Needed: the middle bone of a robot thumb, 400 a year. It is driven at one end and carries the thumb's tip at the other.

Datum is the driven joint's axis, on the centre plane; "out" is toward the tip. The drive shaft is 20 mm long, with a 14-tooth spline of module 0.3, 4.8 mm over its teeth. Gearbox and bearing sleeves fill the middle 15.4 mm of it. The gearbox is 11.8 mm wide up to 7 mm out and 8.2 mm wide from there to its end, 11 mm out, and your part swings 38° palmward over it. Peak torque is 2.45 N m. On each side a rod, 6.05 to 7.55 mm from the centre plane, loads a 2 mm pin 5.4 mm back and 1.5 mm below the axis with 120 N.

The tip hinges 0.5 mm back and 37.5 mm out: a 5.7 mm slot, a fixed 2 mm pin and two 0.3 mm washers. Its flat heel, 3 mm short of the hinge, must stop against your part just past straight. A 2 mm rod runs on the centre plane from 3 mm back, 9 mm out to 8 mm palmward, 38 mm out, with a sensor lead beside it. A soft pad covers the palm side.

The gearbox takes the middle of the shaft, so torque must enter at its two ends. The segment forks into two round ears, 14.4 mm across, which start 7.7 mm from the centre plane. Each grips about 1.8 mm of full spline. At 2.45 N m the flanks see 1,130 N on 23 mm², or roughly 50 MPa if all teeth share it evenly. The material is 7075, milled, with a broached spline.

The ears also hold the rods' pins. Shallow recesses in their outer faces take the shaft's end screws.

The root is hollowed over the gearbox, 15.4 mm wide up to 8.2 mm out and 12 mm wide up to 11.6 mm, which leaves 0.6 mm beyond the gearbox's end. From there to the tip the body is hollow, 10 mm wide, for the rod and the lead. A 2.2 mm slot lets the rod out on the palm side. At the far end a 5 mm blade fits the tip's slot with its washers, and is bored 3 mm for a bush.

The end face stands 34.45 mm out, where the tip's heel meets it just past straight, so no separate stop is needed. A recess on the palm side seats the pad.

The part in FreeCAD (millimetres):

```python
"""Thumb second segment."""

import math
import FreeCAD as App
import Part
from FreeCAD import Vector

EAST = Vector(1, 0, 0)
BACK = Vector(0, 1, 0)
UP = Vector(0, 0, 1)
SIDES = (1, -1)
PIN_FAST = 1.99
PIN_BUSH_D = 3
SLIP = 0.02
PRESSURE_ANGLE = 20
SPLINE_MODULE = 0.3
SPLINE_TEETH = 14
SPLINE_BORE = 3.9
SHAFT_D = SPLINE_MODULE * (SPLINE_TEETH + 2)
ROD_SLOT = 1.1
CHANNEL = 6

BASE_CRANK = (5.4, -1.5)
THUMB_EAR_IN = 7.7
THUMB_HALF = 10
DISC_R = 7.2
DISC_OUT = 11
THUMB_SECOND = [(-3, THUMB_HALF, -9.8, 0, 8), (41, 8.5, -10.2, 0, 5.8)]
THUMB_TIP_JOINT = (0.5, 37.5)
THUMB_TIP_EAR = 3
THUMB_TIP_BLADE = 2.5


def closed(arcs):
    """A face from (start, middle, end) arcs joined by straights; a sharp corner has all three alike."""
    edges = []
    for (a, m, b), (following, _, _) in zip(arcs, arcs[1:] + arcs[:1]):
        if (b - a).Length > 1e-4:
            edges.append(Part.Arc(a, m, b).toShape())
        if (following - b).Length > 1e-4:
            edges.append(Part.LineSegment(b, following).toShape())
    return Part.Face(Part.Wire(edges))


def outline(*corners):
    """A polygon of (u, v) or (u, v, corner radius)."""
    points, arcs = [Vector(c[0], c[1], 0) for c in corners], []
    for k, (p, c) in enumerate(zip(points, corners)):
        r = c[2] if len(c) > 2 else 0
        if not r:
            arcs.append((p, p, p))
            continue
        a = (points[k - 1] - p).normalize()
        b = (points[(k + 1) % len(points)] - p).normalize()
        half = a.getAngle(b) / 2
        middle = (a + b).normalize() * (r / math.sin(half) - r)
        arcs.append((p + a * (r / math.tan(half)), p + middle, p + b * (r / math.tan(half))))
    return closed(arcs)


def oblong(u0, u1, v0, v1, r=0):
    return outline((u0, v0, r), (u1, v0, r), (u1, v1, r), (u0, v1, r))


def trough(half, front, back, front_r, back_r):
    return outline((-half, front, front_r), (half, front, front_r), (half, back, back_r), (-half, back, back_r))


def along(axis, face, a, b):
    """Extrudes from a to b. The face is drawn in (y, z) for X, (x, z) for Y and (x, y) for Z."""
    turn, way = {
        "X": (App.Rotation(Vector(1, 1, 1), 120), EAST),
        "Y": (App.Rotation(Vector(1, 0, 0), 90), BACK),
        "Z": (App.Rotation(), UP),
    }[axis]
    return face.transformed(App.Placement(way * a, turn).toMatrix()).extrude(way * (b - a))


def section(z, half, front, mid, back, front_full, back_full):
    """A rounded section, widest at y = mid. A fullness of 0.55 is an ellipse, 1 nearly square."""
    edges = []
    for x, y, k in ((-half, front, front_full), (half, front, front_full), (half, back, back_full), (-half, back, back_full)):
        curve = Part.BezierCurve()
        curve.setPoles([Vector(x, mid, z), Vector(x, mid + k * (y - mid), z), Vector(k * x, y, z), Vector(0, y, z)])
        edges.append(curve.toShape())
    return Part.Wire(edges)


def limb(rows, fullness, side=0.0, front=0.0):
    """The skin of a finger or thumb segment, grown by side and front."""
    return Part.makeLoft([section(z, w + side, f - front, m, b, *fullness) for z, w, f, m, b in rows], True, True)


def cross_hole(at, d, half):
    return Part.makeCylinder(d / 2, 2 * half, Vector(-half, at[0], at[1]), EAST)


def involutes(module, teeth, root, tip, thick):
    """Teeth between two radii, `thick` on the pitch circle, with one on +x."""
    r, angle = module * teeth / 2, math.radians(PRESSURE_ANGLE)
    base = r * math.cos(angle)
    radii = max(base, root), (max(base, root) + tip) / 2, tip

    def flank(radius, k, side):
        a = math.acos(min(base / radius, 1))
        turn = 2 * math.pi * k / teeth + side * (thick / (2 * r) + math.tan(angle) - angle - math.tan(a) + a)
        return Vector(radius * math.cos(turn), radius * math.sin(turn), 0)

    arcs = []
    for k in range(teeth):
        arcs += [(flank(root, k, -1),) * 3, tuple(flank(q, k, -1) for q in radii),
                 tuple(flank(q, k, 1) for q in radii[::-1]), (flank(root, k, 1),) * 3]
    return closed(arcs)


def spline_hole():
    return involutes(SPLINE_MODULE, SPLINE_TEETH, SPLINE_BORE / 2, SHAFT_D / 2 + SLIP, math.pi * SPLINE_MODULE / 2 + SLIP)


THUMB_FULL = (0.88, 0.78)


def blade(roof):
    """The tongue that carries an end segment."""
    y, z = THUMB_TIP_JOINT
    r = THUMB_TIP_EAR - 0.1
    face = closed([(Vector(y - r, roof, 0),) * 3, (Vector(y + r, roof, 0),) * 3,
                   (Vector(y + r, z, 0), Vector(y, z + r, 0), Vector(y - r, z, 0))])
    return along("X", face, -THUMB_TIP_BLADE, THUMB_TIP_BLADE)


THUMB_PAD = [(-13, 17), (-4, 17), (-4, 36), (-13, 36)]
THUMB_SECOND_HOLES = [cross_hole(BASE_CRANK, PIN_FAST, DISC_OUT), cross_hole(THUMB_TIP_JOINT, PIN_BUSH_D, THUMB_TIP_BLADE)]


def thumb_second_side():
    end = THUMB_TIP_JOINT[1] - THUMB_TIP_EAR - 0.05  # the tip stops on it just past straight
    return outline((-5, 3), (5, 3), (9, 11), (9, end), (1.3, end), (-13, 26.6), (-13, 9.6))


def disc(s):
    way = EAST * s
    body = Part.makeCylinder(DISC_R, DISC_OUT - 0.4 - THUMB_EAR_IN, way * THUMB_EAR_IN, way)
    rim = Part.makeCone(DISC_R, DISC_R - 0.4, 0.4, way * (DISC_OUT - 0.4), way)
    recess = Part.makeCylinder(3, DISC_OUT - THUMB_HALF, way * THUMB_HALF, way)
    return body.fuse(rim).cut(recess)


segment = limb(THUMB_SECOND, THUMB_FULL)
segment = segment.common(along("X", thumb_second_side(), -12, 12))
pad_recess = along("X", outline(*THUMB_PAD), -20, 20).cut(limb(THUMB_SECOND, THUMB_FULL, -0.8, -0.6))
segment = segment.cut(pad_recess)
for s in SIDES:
    segment = segment.fuse(disc(s))
segment = segment.removeSplitter()
segment = segment.cut(along("Y", oblong(-THUMB_EAR_IN, THUMB_EAR_IN, -10, 8.2, 1.6), -14, 14))
segment = segment.cut(along("Y", oblong(-CHANNEL, CHANNEL, 0, 11.6, 1.6), -4.5, 14))
segment = segment.cut(along("Z", trough(5, -8, 4.8, 3.1, 3.1), 0, 26.5))
segment = segment.cut(along("Z", trough(5, -8, -2.4, 3.1, 1.6), 26.5, 38))
segment = segment.cut(along("X", oblong(-13, -7, 27.6, 38), -ROD_SLOT, ROD_SLOT))
segment = segment.fuse(blade(31)).removeSplitter()
segment = segment.cut(along("X", spline_hole(), -12, 12))
for hole in THUMB_SECOND_HOLES:
    segment = segment.cut(hole)

result = segment
Part.show(result)
```
